- Job: the neck of a robot wrist. It rolls about x and carries a fork that swings about y. Datum: where the two axes cross; the forearm is at −x.
- At x = −235: roll drive, spigot 100 mm, twenty M8 × 35 screws on 162 mm.
- At y = +60: swing drive, spigot 84 mm, ten M10 screws on 122 mm.
- At y = −60: bearing 45 × 68 × 12, with a 62 × 8 seal behind it.
- From the rear comes a bearing sleeve: 78 mm across from x = −218 to −180, then 70 to x = −60. Its 99 mm flange takes four M5 screws on 89 mm.
- Mitre gears on both axes sweep a 37 mm radius, in oil.
- The fork's cheeks come in to y = ±63, its saddle 84 mm from y. Its buffers strike at x = −135, z = ±53.5.
- For zeroing, an M10 gauge cartridge goes through the rear flange at y = −95, z = 0. Another, in the fork, points at the neck's −y side at x = −56.5, z = 0 when the fork is swung 60°.
- Peak moment 3,400 N m about either axis.
- 200 a year.

This is a stiff, oil-tight tube with a crosswise hub at its end. Ductile iron, sand cast round one core, gives that shape at 200 a year. Milling it from solid would mean hollowing a long neck.

The neck is a rounded oval, at its slimmest 102 mm across over an 82 mm cored bore. As a plain ring, 3,400 N m bends it at 56 MPa or twists it at 28 MPa. The bore clears the 70 mm sleeve by 6 mm, so it stays as cast ahead of the short 78 mm seat.

The rear flange is 192 mm across and 22 mm thick, which leaves the M8 screws 13 mm in the drive. The hub's faces are milled at ±60 mm, 3 mm clear of the cheeks, and its 76 mm radius clears the saddle. Inside, a 39 mm radius leaves the gears 2 mm. An M14 plug opens the oil room, and a cartridge seat in the flange and a notch in the neck's −y side, just behind the hub, serve for zeroing.

CAD program (CadQuery, mm):

```python
"""Wrist body."""

import math
import cadquery as cq


class Ring:
    """A circle of socket screws: thread, length, pitch circle and angles."""

    def __init__(self, m, length, pcd, angles):
        self.m, self.length, self.pcd, self.angles = m, length, pcd, angles


class Reducer:
    """A cycloidal reducer: its spigot's diameter and its carrier's screws."""

    def __init__(self, spigot, carrier_screws):
        self.spigot, self.carrier_screws = spigot, carrier_screws


def spaced(count, first=0.0):
    return tuple(first + 360 * k / count for k in range(count))


LEAD_IN = 0.5
THREAD_PITCH = {5: 0.8, 10: 1.5}
TAP_DRILL = {5: 4.2, 10: 8.5}
CLEAR = {8: 9.0}
A4 = Reducer(100, Ring(8, 35, 162, spaced(20, 9)))
A5 = Reducer(84, Ring(10, 55, 122, spaced(10, 18)))
SPIGOT_H = 5
MAIN_SEAL = (45, 62, 8)
A5_SCREW_SEAT = 40
PLUG_FACE = {14: 21}
A4_FACE, A5_FACE, WRIST_FLANGE_T = -235, 60, 22
NECK_ROWS = [(-216, 62, 61), (-190, 57, 56), (-120, 53, 53), (-60, 51, 51), (0, 49, 48)]  # x, half height, half width
NECK_COLLAR = 69
WRIST_HUB = [(0, -A5_FACE), (42, -A5_FACE), (44, -52), (53, -22), (56, 0), (62, 22), (75, 34), (76, A5_FACE), (0, A5_FACE)]
NECK_BORE, NECK_SEAT, NECK_ROOM, GEAR_ROOM_R = 78, 55, 82, 39
NECK_FLANGE, NECK_SCREWS = (17, 6), Ring(5, 16, 89, spaced(4, 45))  # depth of the neck sleeve's flange, and its thickness
A4_GAUGE_R = 95
A5_NOTCH = (-56.5, -51)
BEARINGS = {"61909": (45, 68, 12)}
TIGHT = 0.02


def across(x=0.0, z=0.0, y=0.0, way=1):
    """The plane whose normal runs along y through (x, z)."""
    return cq.Plane((x, y, z), (1, 0, 0), (0, way, 0))


def along(x=0.0, y=0.0, z=0.0, way=1):
    """The plane whose normal runs along x through (y, z); its own y is z."""
    return cq.Plane((x, y, z), (0, way, 0), (way, 0, 0))


def polar(radius, angle):
    return radius * math.cos(math.radians(angle)), radius * math.sin(math.radians(angle))


def spots(ring):
    return [polar(ring.pcd / 2, a) for a in ring.angles]


def oval(x, h, w, full=2.6):
    """The neck's section at x. full: 2 an ellipse, 6 nearly square."""
    power = 2 / full
    turns = [k * math.pi / 400 for k in range(401)]
    fine = [cq.Vector(w * round(math.sin(t), 9) ** power, -h * math.copysign(abs(math.cos(t)) ** power, math.cos(t))) for t in turns]
    run = [0]
    for a, b in zip(fine, fine[1:]):
        run.append(run[-1] + (b - a).Length)
    points = [fine[0]]
    for k in range(1, 12):
        s = run[-1] * k / 12
        i = sum(r <= s for r in run) - 1
        points.append(fine[i] + (fine[i + 1] - fine[i]) * ((s - run[i]) / (run[i + 1] - run[i])))
    points.append(fine[-1])
    start = cq.Vector(run[-1] / 12, 0)
    steps = list(range(13))
    return (
        cq.Workplane("YZ", origin=(x, 0, 0))
        .spline(points, tangents=[start, start * -1], parameters=steps, scale=False)
        .spline([p * -1 for p in points], tangents=[start * -1, start], parameters=steps, scale=False)
        .wire()
        .val()
    )


def smooth(rows, count=14):
    """Rows at even steps, on curves that pass through the given ones and never overshoot them."""
    rates = [[(v - u) / (b[0] - a[0]) for u, v in zip(a, b)] for a, b in zip(rows, rows[1:])]
    slopes = [rates[0], *([2 * p * q / (p + q) if p * q > 0 else 0 for p, q in zip(a, b)] for a, b in zip(rates, rates[1:])), rates[-1]]
    for i in range(count):
        x = rows[0][0] + (rows[-1][0] - rows[0][0]) * i / (count - 1)
        k = min(sum(r[0] <= x for r in rows), len(rows) - 1) - 1
        h = rows[k + 1][0] - rows[k][0]
        t = (x - rows[k][0]) / h
        yield [(1 + 2 * t) * (1 - t) ** 2 * a + t * (1 - t) ** 2 * h * p + t * t * (3 - 2 * t) * b + t * t * (t - 1) * h * q
               for a, b, p, q in zip(rows[k], rows[k + 1], slopes[k], slopes[k + 1])]


def spin(profile, plane):
    """A half section of (radius, height) points, revolved about the plane's normal."""
    half = cq.Plane(plane.origin, plane.xDir, plane.yDir * -1)
    return cq.Workplane(half).polyline(profile).close().revolve(360, (0, 0), (0, 1))


def seats(plane, steps):
    """A stepped seat of (diameter, depth) under the plane, each step with its lead-in."""
    profile, top = [(0, 0)], 0
    for d, depth in steps:
        profile += [(d / 2 + LEAD_IN, -top), (d / 2, -top - LEAD_IN), (d / 2, -depth)]
        top = depth
    return spin([*profile, (0, -top)], plane)


def at(body, plane, points=((0, 0),)):
    """The body, with points on the plane to drill at."""
    return body.copyWorkplane(cq.Workplane(plane)).pushPoints(list(points))


def tapped(body, plane, points, ring, grip):
    """Blind threads for screws that clamp so thick a piece; each ends in the drill's point."""
    d, pitch = TAP_DRILL[ring.m], THREAD_PITCH[ring.m]
    depth = math.ceil(ring.length - grip + 1.5 * pitch)
    end = depth + 2 * pitch
    tool = spin([(0, 1), (ring.m / 2, 1), (ring.m / 2, -depth), (d / 2, -depth), (d / 2, -end), (0, -end - 0.3 * d)], cq.Plane.XY()).val()
    return at(body, plane, points).cutEach(lambda loc: tool.moved(loc), True, clean=False)


A4_PLANE = along(A4_FACE, way=-1)
A5_PLANE = across(y=A5_FACE)
SUPPORT_DEPTH, SUPPORT_CORE = BEARINGS["61909"][2] + MAIN_SEAL[2] + 1, 56
WRIST_SEATS = {"A4": (A4_PLANE, [(A4.spigot, NECK_FLANGE[0]), (NECK_BORE, NECK_SEAT + 1)]), "A5": (A5_PLANE, [(A5.spigot, SPIGOT_H + 1)]),
               "support": (across(y=-A5_FACE, way=-1), [(BEARINGS["61909"][1] - TIGHT, BEARINGS["61909"][2]), (MAIN_SEAL[1], SUPPORT_DEPTH)])}
A4_CARTRIDGE = along(A4_FACE + WRIST_FLANGE_T, -A4_GAUGE_R)

neck = cq.Solid.makeLoft([oval(x, h, w) for x, h, w in smooth(NECK_ROWS, 10)])
flange = spin([(0, 0), (96, 0), (96, 12), (91, WRIST_FLANGE_T), (NECK_COLLAR, WRIST_FLANGE_T), (NECK_COLLAR, WRIST_FLANGE_T + 7), (48, 56), (0, 56)], along(A4_FACE))
gauge_boss = cq.Workplane(A4_CARTRIDGE).circle(22 / 2).extrude(-WRIST_FLANGE_T)
wrist = cq.Workplane(obj=neck).union(flange).union(gauge_boss).union(spin(WRIST_HUB, across()))

# The neck's bore and the room of the four mitre gears.
neck_room = spin([(0, A4_FACE - 1), (NECK_BORE / 2 - 3, A4_FACE - 1), (NECK_BORE / 2 - 3, A4_FACE + NECK_SEAT), (NECK_ROOM / 2, A4_FACE + NECK_SEAT), (NECK_ROOM / 2, -16), (0, -16)], along())
gear_room = spin([(0, -A5_FACE - 1), (SUPPORT_CORE / 2, -A5_FACE - 1), (SUPPORT_CORE / 2, -36), (GEAR_ROOM_R, -28), (GEAR_ROOM_R, A5_FACE + 1), (0, A5_FACE + 1)], across())
wrist = wrist.cut(neck_room.union(gear_room))

for plane, steps in WRIST_SEATS.values():
    wrist = wrist.cut(seats(plane, steps))

# The reducers' screws; two of A5's threads run out into the neck's room.
wrist = at(wrist, A4_PLANE, spots(A4.carrier_screws)).hole(CLEAR[A4.carrier_screws.m], WRIST_FLANGE_T, clean=False)
a5_spots = spots(A5.carrier_screws)
a5_through = [(x, y) for x, y in a5_spots if x < 0 and abs(y) < NECK_ROOM / 2]
a5_blind = [p for p in a5_spots if p not in a5_through]
wrist = tapped(wrist, A5_PLANE, a5_blind, A5.carrier_screws, A5_SCREW_SEAT)
wrist = at(wrist, A5_PLANE, a5_through).hole(A5.carrier_screws.m, A5_FACE - NECK_ROOM / 2 + 9, clean=False)
wrist = tapped(wrist, along(A4_FACE + NECK_FLANGE[0], way=-1), spots(NECK_SCREWS), NECK_SCREWS, NECK_FLANGE[1])

# The thread of a mastering cartridge, and the cone whose lowest point a cartridge's pin finds.
wrist = at(wrist, A4_CARTRIDGE).hole(10, WRIST_FLANGE_T, clean=False)
wrist = wrist.cut(spin([(0, 1), (3, 1), (3, -1), (0, -1 - 0.3 * 6)], across(A5_NOTCH[0], 0, A5_NOTCH[1], -1)), clean=False)

# The seat and thread of an oil plug.
wrist = at(wrist, along(53 + 9, 6)).hole(PLUG_FACE[14], 9, clean=False)
wrist = at(wrist, along(53, 6)).hole(14, 16, clean=False)

result = wrist
```
